Design the front left leg of a welded stand that carries a robot arm and encloses its controller. Heights are from the floor. The leg stands on a foot plate whose top is at 20 mm and carries a rail whose underside is at 855 mm. The stand is 600 mm square outside, and 500 mm long rails join neighbouring legs at 65 to 105 mm. Cabinet walls brace the leg from 440 mm up.

The cabinet door turns on an M5 screw that enters the leg from the opening's side, 467 mm up and 15 mm in front of the leg's middle. It must be possible to replace that screw from outside.

When the arm hits an end stop, the leg sees 3.1 kN sideways along its diagonal, or 6 kN along its length. Oily shop air; the stand is painted. We need 300 a year.

The rails and the 600 mm outline leave a 50 mm square, and the foot and upper rail leave 835 mm of length. Only the wall is open. Square tube in S235 is cheap, welds well and needs just a saw cut.

The leg is free to bend over the 335 mm between the low rails and the cabinet. Held at both ends, it sees 3.1 kN x 335 / 2 = 520 N m. With a 2.5 mm wall, bent over its corner, that makes about 100 MPa, under half of the steel's yield. The 6 kN along its length adds only 13 MPa.

A 2.5 mm wall is too thin for a lasting M5 thread, and nobody can hold a nut inside a closed tube. So the leg has one 7 mm hole for a blind rivet nut, 447 mm above its lower end. At 15 mm off the middle, the nut's 10 mm head still lies on the flat, right up to the 5 mm corner.

CAD program (CadQuery, mm):

```python
"""Left leg. Its lower end is z = 0, 20 mm above the floor; the stand's front is toward -y, the door's opening toward +x."""

import cadquery as cq

TABLE = 920  # top of the stand
STAND = 600
TUBE, TUBE_WALL, TUBE_R = 50, 2.5, 5
TOP_PLATE = 15
FOOT_THICK = 20
POST = (STAND - TUBE) / 2
LEG_TOP = TABLE - TOP_PLATE - TUBE
DOOR_PIVOT = (-290, 467)  # y, z
RIVET_HOLE = 7

tube = (
    cq.Workplane("XY")
    .rect(TUBE, TUBE)
    .extrude(LEG_TOP - FOOT_THICK)
    .edges("|Z")
    .fillet(TUBE_R)
    .faces("<Z or >Z")
    .shell(-TUBE_WALL)
)

# For the door's pivot.
pivot_hole = (
    cq.Workplane("YZ", origin=(TUBE / 2, DOOR_PIVOT[0] + POST, DOOR_PIVOT[1] - FOOT_THICK))
    .circle(RIVET_HOLE / 2)
    .extrude(-TUBE_WALL)
)

result = tube.cut(pivot_hole)
```
